A cord on the back of the index finger pulls it open, and this piece passes the pull to the finger's last link.

Measure from the end joint toward the tip. The finger is 18.7 mm thick at -5.5, 18.6 at 0 and 14.8 at 14.6, where the rounded tip begins. A separate cap will be sewn to the front rim and takes the thrust on the fingertip. An 8 mm wide cord sleeve is sewn along the back. A closing tab bridges the split, which must stay clear of the finger's pad and be reached from the thumb's side.

The cord pulls toward the knuckle with up to 6.3 N. Squeeze on the skin must stay under 5 kPa. The girth changes by a few millimetres through the day. Skin will be damp. Fifty a year.

The squeeze limit calls for something soft and stretchy: napped neoprene, 2 mm thick, cut flat and wrapped round the finger with its rubber face in. The nap outside gives a hook tab something to grip.

The wrap is 9.3 mm in radius from the rear to the end joint and tapers to 7.4 at the front, so it lies on the finger all the way. It runs from 5.5 mm before the end joint to the start of the rounded tip, 20 mm in all.

Closed with 3% of stretch, at an assumed modulus of 0.5 MPa, it presses at the front rim with 0.03 x 0.5 x 2 / 7.4 = 0.004 MPa, or 4 kPa. The end joint is 1 mm thicker than a plain cone from rim to rim. Cut as that cone, the wrap would press there with about 9 kPa by the same sum, and miss the limit. So the flat pattern has 3 mm more girth there: each edge of the split stands out 1.5 mm at the end joint and runs straight to nothing at both rims. The joint has the same 3% of stretch as the rims, and feels 0.03 x 0.5 x 2 / 9.3 = 0.003 MPa, or 3 kPa. The model shows the wrap round the finger, where the joint takes up the added girth and the split stays open. The cord sleeve and the tab are soft, and follow the wrap over the joint, 0.5 mm higher than on the plain cone.

The split lies 120° round from the back, on the thumb's side. It is 14° wide, about 2 mm, which is the room for drawing the cuff tighter.

CAD program (OpenSCAD, mm):

```openscad
// Index cuff.

$fn = 96;

before = 5.5;  // rear rim, behind the end joint
after = 14.6;  // front rim, past the end joint
CLOTH_T = 2;
CUFF_OPENING = -120;
CUFF_GAP = 14;
lengths = [42, 26, 22];
radii = [10.5, 9.5, 9.3, 7.4];

// Radius of the plain cone between the cuff's rims, x past the end joint: it meets the finger at the rear rim and where the rounded tip begins.
tip = lengths[2] - radii[3];
rear_radius = radii[2] + (radii[1] - radii[2]) * before / lengths[1];
function cuff_radius(x) = rear_radius + (radii[3] - rear_radius) * (x + before) / (tip + before);

cuff_taper = atan(cuff_radius(0) - cuff_radius(1));

// How far the end joint stands out of the cone. The flat pattern has the girth for it at the edges of the split.
joint_rise = radii[2] - cuff_radius(0);

// Radius and length of the point so high over the cone.
function on_cuff(x, height) = [cuff_radius(x) + cos(cuff_taper) * height, x + sin(cuff_taper) * height];

// The cuff's rims, the heights of its faces, and the angles of its ends.
rims = [-before, after];
heights = [0, CLOTH_T];
ends = [CUFF_OPENING + CUFF_GAP / 2, CUFF_OPENING + 360 - CUFF_GAP / 2];

module wrap(rims, heights, ends) {
    rotate([90, 0, 90])
        rotate([0, 0, 90 - ends[1]])
            rotate_extrude(angle = ends[1] - ends[0])
                polygon([
                    on_cuff(rims[0], heights[0]),
                    on_cuff(0, heights[0] + joint_rise),
                    on_cuff(rims[1], heights[0]),
                    on_cuff(rims[1], heights[1]),
                    on_cuff(0, heights[1] + joint_rise),
                    on_cuff(rims[0], heights[1])
                ]);
}

wrap(rims, heights, ends);
```
